- Each track wheel of a mower turns on two ball bearings, 20 × 47 × 14 mm. This part keeps their inner rings apart.
- The outer rings sit against shoulders in the wheel that leave 12 mm between the bearings.
- The inner rings measure 28.6 mm across outside. The wheel's bore around this part is 41 mm.
- A 20.01 mm sleeve end sticks out 3 mm from each inner ring toward the middle and should centre this part.
- An M16 axle nut at 100 N·m clamps the whole row, about 31 kN.
- It stands still while the wheel turns. Damp can reach it.
- 1,800 a year.

Length matters most here. If the spacer is short, the clamped inner rings are pulled together and load the balls sideways. If its ends aren't square, the rings tilt. So it is faced, bored and parted on the lathe from S235 tube, 12 mm long to match the wheel's shoulders.

The bore is 20.2 mm, so it slips over both sleeve ends and hangs centred while the axle is pushed through. Outside it is 28 mm, just under the ring's 28.6, so it bears on the inner ring alone and clears the wheel by 6.5 mm all round.

The section is π/4 × (28² − 20.2²) = 295 mm², and 31 kN gives 105 MPa, under half the yield. Zinc plating keeps rust off.

CAD program (CadQuery, mm):

```python
"""Middle spacer."""

import cadquery as cq

BEARING_W = 14
BEARING_SPAN = 40
MIDDLE_SPACER_D, MIDDLE_SPACER_BORE = 28, 20.2
MIDDLE_SPACER = BEARING_SPAN - 2 * BEARING_W

result = (
    cq.Workplane("XY")
    .circle(MIDDLE_SPACER_D / 2)
    .circle(MIDDLE_SPACER_BORE / 2)
    .extrude(MIDDLE_SPACER)
)
```
